A 1000 W UV lamp plugs into a ceramic socket, and this part is the shell round that socket. It must keep out wet resin, take its earth from the socket's steel foot, where the lead's earth ends, and survive heating and cooling without drawing water in. 240 a year.

Datum: the outer face of its closed end, on the lamp's axis. z runs towards the lamp.

- Socket: 46 mm diameter, from z = 5 to 69, with two M4 threads in its foot, 15 mm either side of the axis. The screws have bonded seals, 7.2 mm across and 1 mm thick, under their heads.
- Lead: enters the closed end through an M8 × 1 gland, 17 mm off the axis, at right angles to the screws.
- Seal: a 3 mm silicone disc, 58.6 mm across, on the socket's face.
- Clamp: grips a 60 mm diameter from z = 40 to 56, and is put on from the closed end.
- A 3 mm wire that steadies the lamp is fixed 32.5 mm off the axis, near the mouth, in line with the two screws and on the side away from the bracket.

A bracket passes 52 mm from the axis. Its foot stands 4 mm behind the closed end, from 18 mm off the axis outwards, so the screw head there must be lower than that with its seal.

It is a round cup with all its fits on one axis, so I turn it from 6061-T6 bar, which also spreads the lamp's heat. It is 90 mm long, with a 56 mm bore and 2 mm of wall under the clamp. The bore narrows to 47 mm near the floor and centres the socket there.

The disc's rim buttons into a groove 59 mm across and 2.5 mm wide, which squeezes the 3 mm silicone. That groove would leave only 0.5 mm of wall, so a 71 mm flange backs it up. A second flange, 76 mm across at the mouth, has a 3.1 mm hole for the wire and an M3 thread for its set screw.

The 5 mm floor takes the two screws and the gland. A central M6 × 0.75 thread holds a membrane vent, so the cup breathes as it cools and does not suck water past the seal. The floor stays bare for the earth.

The part in build123d (millimetres):

```python
"""Lamp holder. Shell round the ceramic socket, with two flanges at its mouth. A groove squeezes the rim of the seal, and a membrane vent lets the cup breathe dry."""

import math
from typing import NamedTuple
from build123d import *

Y = (0, 1, 0)
Z = (0, 0, 1)
NZ = (0, 0, -1)
PITCH = {3: 0.5, 4: 0.7, 5: 0.8, 6: 1.0, 8: 1.25}
CLEAR = {3: 3.4, 4: 4.5, 5: 5.5, 6: 6.6, 8: 8.5}
LEAD_IN = 0.5
SEAL_STEP = 0.6  # a bore is so much wider, a side, where an O-ring passes cross holes
HOLDER_FLANGE = 76
HOLDER_Y, HOLDER_D, HOLDER_L, HOLDER_FLOOR, HOLDER_SCREWS, HOLDER_LEAD = 92, 60, 90, 5, 15, 17
STAY_WIRE = 3
STAY_R = 32.5
LAMP_BASE = (151, 226)
LAMP_SUNK = 10
LAMP_SEAL_T = 3
HOLDER_BORE = 56
LAMP_SEAL_GROOVE, VENT = (59, 2.5), (6, 0.75)  # the groove's diameter and width; the vent's thread


def tan(angle):
    return math.tan(math.radians(angle))


class Bore(NamedTuple):
    """A hole that starts at `at` and runs `along`; depth is that of its full diameter."""
    kind: str
    at: tuple
    along: tuple
    d: float
    depth: float
    blind: bool = False
    thread: float = 0
    pitch: float = 0
    head: tuple = ()
    both_ends: bool = False
    ramp: float = 0


def drilled(at, along, d, depth, blind=False, head=()):
    return Bore("drill", at, along, d, depth, blind, head=head)


def tapped(at, along, d, thread, blind=True, pitch=0, depth=0):
    pitch = pitch or PITCH[d]
    return Bore("tap", at, along, d, depth or thread + 3 * pitch * blind, blind, thread, pitch)


def tap_drill(hole):
    return math.ceil(round(hole.d - hole.pitch, 2) * 10) / 10


def holes(bores):
    """Cuts the holes into the open part: threads at their major diameter, drilled blind ends with the drill's point, milled ones flat."""
    tools = []
    for h in bores:
        r = h.d / 2
        core = tap_drill(h) / 2 if h.thread and h.blind else r
        side = [(r + LEAD_IN, 0), (r, LEAD_IN)] if h.kind in ("ream", "bore") else [(r, 0)]
        if h.ramp:
            side = seal_ramp(r, 0, 1, h.ramp)
        if h.head:
            side = [(h.head[0] / 2, 0), (h.head[0] / 2, h.head[1]), (r, h.head[1])]
        if core < r:
            side += [(r, h.thread), (core, h.thread)]
        end = [(r, h.depth - LEAD_IN), (r + LEAD_IN, h.depth)] if h.both_ends else [(core, h.depth)]
        points = [(0, 0), *side, *end, (0, h.depth + 0.6 * core * (h.blind and h.kind not in ("bore", "recess") and h.d <= 24))]
        half = Face(Wire.make_polygon([(x, 0, z) for x, z in points]))
        tools.append(Solid.revolve(half, 360, Axis.Z).moved(Plane(h.at, z_dir=h.along).location))
    for tool in tools:
        add(tool, mode=Mode.SUBTRACT)


def outline(corners, mode=Mode.ADD):
    """A closed outline in the open sketch; a third number rounds that corner."""
    face = Face(Wire.make_polygon([c[:2] for c in corners]))
    for x, y, *radius in corners:
        if radius:
            face = face.fillet_2d(radius[0], [v for v in face.vertices() if math.dist((v.X, v.Y), (x, y)) < 1e-6])
    add(face, mode=mode)


def turned(profile, bores=()):
    """A piece turned about z from its (radius, z) corners, then drilled."""
    with BuildPart() as piece:
        with BuildSketch(Plane.XZ):
            outline(profile)
        revolve(axis=Axis.Z)
        holes(bores)
    return piece.part


def seal_ramp(r, z, inward, angle=20):
    """Corners of the ramp on which a bore closes to its sealing radius r; it begins at z, behind the cross holes."""
    return [(r + SEAL_STEP, z), (r, z + inward * SEAL_STEP / tan(angle))]


LAMP_SEAL_AT = LAMP_BASE[0] + LAMP_SUNK - HOLDER_Y
HOLDER_GROOVE = [LAMP_SEAL_AT + (LAMP_SEAL_T + s * LAMP_SEAL_GROOVE[1]) / 2 for s in (-1, 1)]
HOLDER_HOLES = [*[drilled((0, s * HOLDER_SCREWS, 0), Z, CLEAR[4], HOLDER_FLOOR) for s in (-1, 1)],
                tapped((HOLDER_LEAD, 0, 0), Z, 8, HOLDER_FLOOR, False, 1), tapped((0, 0, 0), Z, VENT[0], HOLDER_FLOOR, False, VENT[1]),
                drilled((0, -STAY_R, HOLDER_L), NZ, STAY_WIRE + 0.1, 8),
                tapped((0, -HOLDER_FLANGE / 2, HOLDER_L - 4), Y, 3, 10.1, False)]

r, rim, bore, root = HOLDER_D / 2 - 0.02, HOLDER_FLANGE / 2, HOLDER_BORE / 2, LAMP_SEAL_GROOVE[0] / 2
groove = [(bore, HOLDER_GROOVE[1]), (root, HOLDER_GROOVE[1]), (root, HOLDER_GROOVE[0]), (bore, HOLDER_GROOVE[0])]

result = turned([(0, 0), (25, 0), (26, 1), (26, 10), (r - 1, 10), (r, 11), (r, 68), (34.5, 68), (35.5, 69), (35.5, 73), (30, 73), (30, HOLDER_L - 8), (rim, HOLDER_L - 8),
               (rim, HOLDER_L - 1), (rim - 1, HOLDER_L), (bore + LEAD_IN, HOLDER_L), (bore, HOLDER_L - LEAD_IN), *groove, (bore, 13), (23.5, 13), (23.5, HOLDER_FLOOR), (0, HOLDER_FLOOR)], HOLDER_HOLES)
```
